Two gripper fingers are kept in step by a pair of these sliding racks on one pinion, and each rack also guides its finger. All distances run inward from the hardened washer it seats against in the finger: the pinion (module 1, 20 teeth, 20°, 8 mm wide) has its axis 14.1 mm to the side and 43.5 mm away when closed, 63.5 mm when open; two 10 mm plain bushes cover 10 to 18 and 69 to 77 mm when closed, each 20 mm more when open; the other finger, with an 11 mm hole for this shaft to pass, covers 84.5 to 101.5 mm when closed, 40 mm more when open; and a gap at 2.5 to 8 mm gives access to hold it against the nut. Outward lie 15.5 mm of washers, finger and M6 nut. Teeth see 165 N only when a finger is blocked, the seat then sees 6.8 N m, and the nut clamps with 4.5 kN; greased, with dust outside, 4,000 a year.

The rack has to be a round shaft, since it slides in bushes, so the teeth are cut into the side of a 9.96 mm bar. No tooth may enter a bush. Between the near bush when open and the far one when closed, only 38 to 69 mm is free. Ten gaps centred at 53.5 mm span 38.2 to 68.8 mm and just fit.

The pitch line lies 4.05 mm from the shaft's axis, 0.05 mm short of the pinion's pitch circle, for 0.04 mm of backlash. There the tooth is 5.8 mm wide, enough for a rare 165 N.

Cold-drawn 303 is left unhardened: the teeth run in grease and normally carry little. The ends are turned and the teeth cut before grinding, so that the grinding and deburring clean the edges that pass through a bush at assembly.

The M6 stud has a 0.4 mm root radius. A 3.5 mm cross hole at 5.25 mm takes a holding pin. It lies in line with the teeth, so the pin also turns them toward the pinion.

The model, in FreeCAD:

```python
"""Rack. Its teeth point along +Y."""

from math import pi, radians, tan

import FreeCAD as App
import Part
from FreeCAD import Vector

STROKE = 20                     # each finger
CLOSED_GAP = 82
CLOSED_LENGTH = 120             # over the studs
EDGE = 0.3                      # broken edges and small lead-ins
LEAD = 0.5                      # lead-ins of bores and shaft ends
M6 = 6
BODY_L = 71
END_X = BODY_L / 2
SHAFT, SHAFT_PLAY = 10, 0.04
SHAFT_D = SHAFT - SHAFT_PLAY
STUD_CHAMFER = 0.7
STUD_ROOT_R = 0.4
TOMMY_D, TOMMY_MOUTH = 3.5, 4.3                             # a pin in this cross hole holds the shaft against its nut
FINGER_T = 17
SOCKET_DEPTH = 4
WASHER_T = 1.5
FINGER_X = CLOSED_GAP / 2
SHOULDER_X = FINGER_X + SOCKET_DEPTH - WASHER_T
STUD_L = CLOSED_LENGTH / 2 - SHOULDER_X
SHANK_L = SHOULDER_X + FINGER_X + FINGER_T                  # ends flush with the other finger
TOMMY_AT = (END_X + FINGER_X) / 2 - SHOULDER_X              # between the body and the closed finger
MODULE = 1
PRESSURE_ANGLE = 20
PITCH = pi * MODULE
RACK_PITCH_LINE, RACK_GAPS = 4.05, 10                       # 0.04 of backlash at each mesh
TEETH_AT = -SHOULDER_X - STROKE / 2                         # middle of the teeth, from the shoulder
SIDES = (1, -1)


def rims(part, d, z):
    """The round edges of that diameter at that height."""
    return [e for e in part.Edges if isinstance(e.Curve, Part.Circle)
            and abs(2 * e.Curve.Radius - d) < 1e-3 and abs(e.Curve.Center.z - z) < 1e-3]


def shaft_blank():
    """Shank below z = 0, stud above; the cross hole lies along Y."""
    shank = Part.makeCylinder(SHAFT_D / 2, SHANK_L, Vector(0, 0, -SHANK_L))
    shaft = shank.fuse(Part.makeCylinder(M6 / 2, STUD_L))
    shaft = shaft.makeChamfer(LEAD, rims(shaft, SHAFT_D, -SHANK_L))
    shaft = shaft.makeChamfer(EDGE, rims(shaft, SHAFT_D, 0))
    shaft = shaft.makeChamfer(STUD_CHAMFER, rims(shaft, M6, STUD_L))
    shaft = shaft.makeFillet(STUD_ROOT_R, rims(shaft, M6, 0))
    lead = (TOMMY_MOUTH - TOMMY_D) / 2
    for side in SIDES:
        out = Vector(0, side, 0)
        shaft = shaft.cut(Part.makeCylinder(TOMMY_D / 2, SHAFT_D, Vector(0, 0, TOMMY_AT), out))
        # the mouth's cone runs on past the surface of the shaft
        shaft = shaft.cut(Part.makeCone(TOMMY_D / 2, TOMMY_D / 2 + 3 * lead, 3 * lead,
                                        Vector(0, side * (SHAFT_D / 2 - lead), TOMMY_AT), out))
    return shaft


flank, root, crest = tan(radians(PRESSURE_ANGLE)), 1.25 * MODULE, MODULE
gap = [(-root, root * flank - PITCH / 4), (crest, -crest * flank - PITCH / 4),
       (crest, crest * flank + PITCH / 4), (-root, PITCH / 4 - root * flank)]
gaps = []
for i in range(RACK_GAPS):
    z = TEETH_AT + (i - (RACK_GAPS - 1) / 2) * PITCH
    points = [Vector(-SHAFT, RACK_PITCH_LINE + y, z + dz) for y, dz in gap]
    profile = Part.Face(Part.makePolygon(points + points[:1]))
    gaps.append(profile.extrude(Vector(2 * SHAFT, 0, 0)))
rack = shaft_blank().cut(gaps)

result = rack
Part.show(result)
```
